In a small robot car, one servo steers both front wheels. This part carries its motion across. The horn and both knuckle arms are 14 mm long and stay parallel through ±45°.

Interfaces, along the car's width from the middle:
- 0 mm: a fixed brass bush on the horn, 3 mm in diameter and 2.5 mm long, on which the part swings.
- ±45 mm: an upright tab on each knuckle arm, 2.8 × 3 mm in section.
- Height: 2.2 mm between the horn above and the arms' shoulders below.

The servo stalls at 0.137 N m. Play should be small, since it shows as wander at the wheels. 3,000 a year, cheap, used indoors.

At 45° the horn's lever across the link shrinks to 14 × cos 45° = 9.9 mm, so a stalled servo pushes with 0.137 / 0.0099 = 14 N. The narrowest sections, beside the holes, have 4.9 × 2 mm of material, which gives 1.4 MPa. Acrylic carries that easily. A 2 mm sheet also fits the height with 0.2 mm to spare, and it needs no paint. That gap must also take up the sheet's tolerance. Cast acrylic of this size may be 0.6 mm too thick and would jam the steering, so the sheet is extruded, which keeps within 0.2 mm, and any that measures over 2.1 mm is turned away before cutting.

The outline is a 5 mm strip with round eyes: 9.2 mm across at the ends and 8 mm in the middle, blended with 3 mm radii so that no sharp corner starts a crack.

The holes decide the play, so they are drilled after the laser has cut the outline. The middle one is 3.1 mm for the 3 mm bush. The end ones are 4.3 mm, because the tabs measure 4.1 mm across their corners.

CAD program (build123d, mm):

```python
"""Steering link."""

from build123d import *

SIDES = (-1, 1)  # left, right
T = 2
PIVOT_Y = 45
LINK_W, LINK_END_R, LINK_HOLE, LINK_BOSS_R = 5, 4.6, 4.3, 4
BUSH_HOLE = 3.1
PIVOTS = [(0, s * PIVOT_Y) for s in SIDES]

with BuildPart() as link:
    with BuildSketch() as plan:
        Rectangle(LINK_W, 2 * PIVOT_Y)
        with Locations(*PIVOTS):
            Circle(LINK_END_R)
        Circle(LINK_BOSS_R)
        fillet([v for v in plan.vertices() if abs(abs(v.X) - LINK_W / 2) < 0.01], 3)
        with Locations(*PIVOTS):
            Circle(LINK_HOLE / 2, mode=Mode.SUBTRACT)
        Circle(BUSH_HOLE / 2, mode=Mode.SUBTRACT)
    extrude(amount=T)

result = link.part
```
